We need the fixed half of a robot shoulder's end stop, 2,000 a year. It stands upright on the aluminium base, and a bumper on the swinging arm runs into its side.

Heights are from the milled face around it. The base offers a bored seat, 14 mm across and 16.5 mm deep, with a 0.5 mm chamfer at the mouth and an M5 thread through the middle of its floor. The bumper is 19 mm across and its lower end passes at +2 mm. It must meet the stop over at least 7 mm of height. The arm's underside passes at +15.5 mm.

In a crash the bumper pushes sideways with up to 5.5 kN. After that the stop has to be as good as before. It sits in the open in a dry hall, and a fitter must be able to change it from above.

The side load should go into the wall of the seat and not into a screw. So I make a plain stud that fills the seat: 13.96 mm across and 26.5 mm long, of which 10 mm stands proud. That overlaps the bumper by 8 mm, 7.5 of them below the stop's chamfer, and leaves 5.5 mm under the arm.

One M5 countersunk screw down the middle holds it. The head sinks into the top, so it adds no height, and the stud comes out from above.

With 5.5 kN at the middle of the contact, 6 mm up, the moment at the face is 33 N m. The section there is a 13.96 mm ring with a 5.5 mm hole, with a modulus of 261 mm³, so the stress is 127 MPa. C45 carries that without yielding. The stud is turned from bar, with 0.5 mm chamfers that lead it into the seat, and zinc plated against rust.

The model, in CadQuery:

```python
"""Shoulder stop. z = 0 is its lower end, on the seat's floor, 16.5 mm below the milled face; STUD_TOP and STUD_FLOOR are heights above the base's underside."""

import cadquery as cq

CLEAR = {3: 3.4, 4: 4.5, 5: 5.5, 6: 6.6, 8: 9.0}
SUNK_HEAD = {3: 6.72, 5: 11.2}  # ISO 10642
FIT = 0.04  # play of a pilot, off the shaft
LEAD = 0.5  # lead-in chamfer
STUD_D, STUD_TOP = 14, 167.5
STUD_FLOOR = 141
STUD_L = STUD_TOP - STUD_FLOOR

screw = 5
outside = STUD_D - FIT
length = STUD_L
edge = LEAD

result = (
    cq.Workplane("XY")
    .circle(outside / 2)
    .extrude(length)
    .edges("%CIRCLE")
    .chamfer(edge)
    .faces(">Z")
    .workplane(origin=(0, 0, length))
    .cskHole(CLEAR[screw], SUNK_HEAD[screw], 90)
)
```
